Something must take up the play of a 100 g action camera in its holder and press it back against a rigid frame with 15 to 20 N, without marking it. The space is a 4 mm gap between the camera's front and a flat bar 12 mm wide and 41.6 mm high, centred 3 mm to the right of the camera's middle as seen from behind; the lens barrel begins 4 mm left of that middle and the front display 11.5 mm right of it, and neither may be touched. The holder is used dry at 0 to 35 °C, and 200 sets are built a year.

A spring force over a flat area, gentle on the camera, suits foam. I use self-adhesive closed-cell foam, 6 mm thick, which the 4 mm gap squeezes by a third.

This grade presses with about 40 kPa at that squeeze. A pad of 11 × 38 mm has 418 mm², so it gives 418 × 0.04 = 17 N, many times the camera's weight of 1 N.

The width leaves 0.5 mm of bar on each side. The pad ends 1.5 mm short of the lens barrel and 3 mm short of the display.

The outline is laser cut from sheet, so it needs no tool at this volume. Its corners are rounded to 2 mm.

CAD program (FreeCAD, mm):

```python
"""Camera pad."""

import FreeCAD as App
import Part
from FreeCAD import Vector

PAD_R = 2.0  # corners of the foam pads
CAMERA_PAD = (11.0, 38.0, 6.0)


def foam_pad(length, width, thickness):
    pad = Part.makeBox(length, width, thickness, Vector(-length / 2, -width / 2, 0))
    corners = [
        e for e in pad.Edges
        if e.BoundBox.XLength < 0.01 and e.BoundBox.YLength < 0.01
    ]
    return pad.makeFillet(PAD_R, corners)


result = foam_pad(*CAMERA_PAD)
Part.show(result)
```
